This plate is the lower half of a quadcopter's hub. The datum is the rotor centre, x right, y aft.

Four arms, 14 wide at the root, lie on top. Each is held by two M3 screws from above, at (±22, ±5) and (±41.2, ±25.4). Two body plates, 3 thick and 20 apart inside, bear on the underside near the middle. They rise past your plate ahead of y -27.7 and behind y 19.5. In front, a catch on each reaches back over your plate to y -19.5, 0.3 above it. The body comes from ahead with its tail low, hooks its catches over the plate, and swings its tail up from below. Body brackets hang on M2.5 screws at (0, ±34.5) and pull down at y ±39.5, with 43 N in front and 40 N behind. Rail lugs stand on top at x ±13 to 16, y 19.5 to 27.5. Four M3 screws on a 30.5 square hold the boards below. A battery lead, 9 x 5, passes just behind the hub. Antenna brackets bear against edges 7.6 from the rear arms' centrelines. Make 150 a year.

Everything here meets a flat plate, so it is routed from 3 mm phenolic laminate. Four fingers follow the arms. Each arm screw gets a 4.2 mm hole for a press nut, so no loose nut has to be held from below.

The body plates slide in from ahead and swing up behind, so their slots are open at the ends. The front slots stop at y -25.5, which leaves 6 mm of plate under each catch. They run from x 9.9 to 13.3, with 0.1 of room inside and 0.3 outside for sheet that is over thickness. This leaves a tongue 19.8 wide at each end for the bracket screws.

The front tongue bends at the slot's floor, y -25.5: 43 × 14 / 29.7 mm³ = 20 MPa. The lead slot, 10 x 6 at y 25.7, leaves two webs of 4.9 in the rear tongue. They see 40 × 13.8 / 14.7 mm³ = 38 MPa, even if the rail lugs carry nothing. The sheet bears about 100 MPa.

The part in FreeCAD (millimetres):

```python
"""Main plate."""

import math
import FreeCAD as App
import Part
from FreeCAD import Vector

M3_CLEAR = 3.2
M25_CLEAR = 2.7
CLINCH_HOLE = 4.2
SLIP = 0.1
PLAY = 0.3  # beside a sheet, whose thickness strays by 0.2, and beside a print
INSIDE_R = 1.5  # smallest inside corner of a routed plate
PLATE_T = 3
DIAGONAL, MOTOR_X = 268, 100.5
MOTOR_Y = math.sqrt((DIAGONAL / 2) ** 2 - MOTOR_X**2)
ROOT_X, ROOT_Y, ROOT_PITCH = 22, 5, 28  # inner arm screw, and from there to the outer one
ARM_ANGLE = math.degrees(math.atan2(MOTOR_Y - ROOT_Y, MOTOR_X - ROOT_X))
ROOT_U = -math.hypot(MOTOR_X - ROOT_X, MOTOR_Y - ROOT_Y)


def on_arm(u, v=0.0):
    """The place in the plan of a point on the right rear arm."""
    p = Vector(MOTOR_X, MOTOR_Y, 0) + App.Rotation(Vector(0, 0, 1), ARM_ANGLE).multVec(Vector(u, v, 0))
    return p.x, p.y


def four(x, y):
    """A place and its mirror images: right rear, left rear, left front, right front."""
    return [(x, y), (-x, y), (-x, -y), (x, -y)]


INNER_SCREWS, OUTER_SCREWS = four(ROOT_X, ROOT_Y), four(*on_arm(ROOT_U + ROOT_PITCH))
ARM_SCREWS = INNER_SCREWS + OUTER_SCREWS
FINGER_U = -80.3
BODY_IN = 10  # the side plates stand 20 apart
BODY_OUT = BODY_IN + PLATE_T
POST_Y = 19.5  # ends of the side plates' notch for the hub
CATCH_Y = -26.5
STACK = 30.5  # flight controller pattern, 30.5 x 30.5, M3
STACK_SCREWS = four(STACK / 2, STACK / 2)
TONGUE_Y, TIE_Y = 38.5, 34.5  # floor of the notch in the end of the main plate's tongue, and the tongue's screw into the joining bracket
LEAD_SLOT_Y, LEAD_SLOT = 25.7, (10, 6)  # for the battery lead; its webs carry the rear tongue
DECK_FINGER_HALF = 7.6
SLOT_IN, SLOT_OUT = BODY_IN - SLIP, BODY_OUT + PLAY
SLOT_ENDS = (-CATCH_Y - 1, POST_Y - INSIDE_R - PLAY)  # of the side plates' front and rear slots, from the middle
DECK_FLANK = [(34.5, 7.2, 8), (*on_arm(FINGER_U, -DECK_FINGER_HALF), 3), (*on_arm(FINGER_U, DECK_FINGER_HALF), 3), (27.5, 22, 4), (19, 25, 6), (17, 40, 2.5), (SLOT_OUT, 40, 1)]
DECK_TONGUE = [(SLOT_IN, 45, 0.8), (7.7, 45, 1), (6.7, TONGUE_Y, INSIDE_R)]


def outline(corners):
    """A face from corners (x, y, radius)."""
    points = [Vector(x, y, 0) for x, y, r in corners]
    arcs = []
    for i, p in enumerate(points):
        r = corners[i][2]
        back = (points[i - 1] - p).normalize()
        ahead = (points[(i + 1) % len(points)] - p).normalize()
        inward = (back + ahead).normalize()
        half_angle = back.getAngle(ahead) / 2
        setback = r / math.tan(half_angle)
        middle = p + inward * (r / math.sin(half_angle) - r)
        arcs.append((p + back * setback, middle, p + ahead * setback))
    edges = []
    for i, arc in enumerate(arcs):
        edges.append(Part.LineSegment(arcs[i - 1][2], arc[0]).toShape())
        edges.append(Part.Arc(*arc).toShape())
    return Part.Face(Part.Wire(edges))


def both_sides(half):
    """The corners of a right half, followed by their mirror images."""
    return half + [(-x, y, r) for x, y, r in reversed(half)]


def all_round(front, rear):
    """The corners of a whole outline from two quarters, both given as at the right rear."""
    return both_sides([(x, -y, r) for x, y, r in reversed(front)] + rear)


def slot(x, y, length, width):
    """A face with round ends, along x, centred on a place."""
    r = width / 2
    h = length / 2 - r
    return Part.Face(Part.Wire([
        Part.LineSegment(Vector(x - h, y - r, 0), Vector(x + h, y - r, 0)).toShape(),
        Part.Arc(Vector(x + h, y - r, 0), Vector(x + h + r, y, 0), Vector(x + h, y + r, 0)).toShape(),
        Part.LineSegment(Vector(x + h, y + r, 0), Vector(x - h, y + r, 0)).toShape(),
        Part.Arc(Vector(x - h, y + r, 0), Vector(x - h - r, y, 0), Vector(x - h, y - r, 0)).toShape(),
    ]))


def holes(places, diameter):
    """Cutters for holes through the plate."""
    return [Part.makeCylinder(diameter / 2, PLATE_T + 2, Vector(x, y, -1)) for x, y in places]


front, rear = ([*DECK_FLANK, (SLOT_OUT, end, INSIDE_R), (SLOT_IN, end, INSIDE_R), *DECK_TONGUE] for end in SLOT_ENDS)
plate = outline(all_round(front, rear)).extrude(Vector(0, 0, PLATE_T))
lead_slot = slot(0, LEAD_SLOT_Y, *LEAD_SLOT).extrude(Vector(0, 0, PLATE_T + 2))
lead_slot.translate(Vector(0, 0, -1))
plate = plate.cut(
    [lead_slot]
    + holes(ARM_SCREWS, CLINCH_HOLE)
    + holes(STACK_SCREWS, M3_CLEAR)
    + holes([(0, TIE_Y), (0, -TIE_Y)], M25_CLEAR)
)

result = plate
Part.show(result)
```
